The encoder sits behind a cast cover at the rear of a servo motor, and the joint has to keep water out to IP67. Design the seal for it.

Both faces are flat and machined. From the motor's axis they form a cross, 90 overall with arms 54 wide, filled in by a circle of 88. Four ears, 9 wide, hold M3 screws on a 97 circle at 45°. On one side a connector box extends the face to 64 from the axis, 39 wide. Inside, the cover's room is 74 across, the box's up to 34 wide, reaching 60 out; the housing's leaves a 2 mm rim beside the ears. An encoder board of 69 must pass through, and cables cross from the box. The gap between the faces closes to 0.8.

It sees up to 100 °C, water and grease. It's opened for repairs. 2,000 a year.

A cord in a groove would need a groove milled round a cross with a box on it. A flat gasket needs only the two faces that are there already, and a fitter can replace it in a minute. I cut it with a rule die from 1 mm NBR sheet, which stands the grease and the heat. In the 0.8 gap it is squeezed by a fifth.

Outside it follows the joint face, ears included, so it can only lie one way round. Inside it is open to 74 for the board, and the opening for the box is 33 wide and reaches 60. It is pressed over 2.5 mm beside the box and about 2 beside the ears, the place to leak-test.

The screw holes are 3.4 and lie outside the room, with nearly 5 mm of pressed rubber between hole and room. Water that creeps along a screw therefore still has the gasket in front of it.

The part in build123d (millimetres):

```python
"""Cover gasket."""

import math
from build123d import *

CLEAR = {3: 3.4, 4: 4.5, 5: 5.5, 6: 6.6, 8: 9}  # ISO 273
GASKET = 1
PAD_W, PAD_X = 39, 64
COVER_SQUARE, COVER_FLAT, COVER_D, COVER_WALL = 90, 54, 80, 3
COVER_PCD, COVER_SCREW, EAR_D = 97, 3, 9
BOX_ROOM_X = 60
BOX_ROOM_W = 34


def polar(radius, angle):
    return radius * math.cos(math.radians(angle)), radius * math.sin(math.radians(angle))


def pattern(diameter, count, start=0):
    return [polar(diameter / 2, start + 360 * k / count) for k in range(count)]


COVER_HOLES = pattern(COVER_PCD, 4, 45)


def cover_outline(z, box_x):
    """The joint face between brake housing and encoder cover."""
    with BuildSketch(Plane.XY.offset(z)) as outline:
        Rectangle(COVER_SQUARE, COVER_FLAT)
        Rectangle(COVER_FLAT, COVER_SQUARE)
        Circle(COVER_SQUARE / 2 - 1)
        with PolarLocations((COVER_PCD - EAR_D) / 2, 4, 45):
            SlotCenterToCenter(EAR_D, EAR_D)
        Rectangle(box_x, PAD_W, align=(Align.MAX, Align.CENTER))
    return outline.sketch


with BuildPart() as gasket:
    extrude(cover_outline(0, PAD_X), GASKET)
    with BuildSketch():
        Circle(COVER_D / 2 - COVER_WALL)
        Rectangle(BOX_ROOM_X, BOX_ROOM_W - 1, align=(Align.MAX, Align.CENTER))
    extrude(amount=GASKET, mode=Mode.SUBTRACT)
    with Locations(*COVER_HOLES):
        Hole(CLEAR[COVER_SCREW] / 2)

result = gasket.part
```
